- Corner post of a trolley frame. It joins two rails and holds one leg of a removable handle.
- Datum: post axis, at the level of the rails' undersides.
- Rails: 50.8 mm high, meeting at right angles, with outer faces 17.46 mm from the axis. The corner must run flush with both and have at least 15 mm radius.
- Handle leg: 26.9 mm diameter, entering from above by at least 50 mm. Leg and post each get a 0.08 mm coat.
- The leg stands on a 4.76 mm steel plate, 22 mm wide, set across the bore, 2 mm above the post's foot.
- Room below the rails: 20.5 mm radius, and 20 mm down to a turning castor.
- Load: 111 Nm from the leg, entering at that plate.
- 6,000 a year; wet floors.

The rails' outer faces set the diameter: 34.925 mm, a stock tube size, touches both and gives a 17.5 mm corner radius. The post is turned from S355 tube in one set-up.

The bore is 27.8 mm. That leaves 0.9 mm of play on the leg, and 0.58 mm once four coated surfaces take up 0.32 mm. A 0.5 mm lead-in guides the leg, and the outer top edge is rounded to 2 mm.

The post is 67 mm long. Less the 2 mm recess and the 4.76 mm plate, the leg enters 60.2 mm. The top 50.8 mm matches the rails, and the remaining 16.2 mm stands below them as a 32 mm stub, inside the room allowed. The stub's wall is 2.1 mm and its modulus about 1,385 mm³, so 111 Nm gives 80 MPa. The bore runs right through, and the plate leaves 2.9 mm of it open at either side, so the foot stays open for drainage.

The part in FreeCAD (millimetres):

```python
"""Socket. Corner post as high as the rails, with a slimmer stub below them.

Origin: on the post's axis at its foot, 16.2 mm below the rails' undersides.
"""

import FreeCAD as App
import Part
from FreeCAD import Vector

RAIL_H = 50.8
SOCKET_D, SOCKET_L, SOCKET_EDGE_R, STUB_D = 34.925, 67, 2, 32  # 1 3/8 inch tube
SOCKET_BORE, SOCKET_LEAD = 27.8, 0.5  # bored for 3/4 inch pipe at its largest and two coats of powder

stub = Part.makeCylinder(STUB_D / 2, SOCKET_L - RAIL_H)
post = Part.makeCylinder(SOCKET_D / 2, RAIL_H, Vector(0, 0, SOCKET_L - RAIL_H))
top_edges = [e for e in post.Edges if e.CenterOfMass.z > SOCKET_L - 0.01]
post = post.makeFillet(SOCKET_EDGE_R, top_edges)

bore = Part.makeCylinder(SOCKET_BORE / 2, SOCKET_L)
lead = Part.makeCone(
    SOCKET_BORE / 2,
    SOCKET_BORE / 2 + SOCKET_LEAD,
    SOCKET_LEAD,
    Vector(0, 0, SOCKET_L - SOCKET_LEAD),
)
socket = stub.fuse(post).cut(bore).cut(lead)

result = socket
Part.show(result)
```
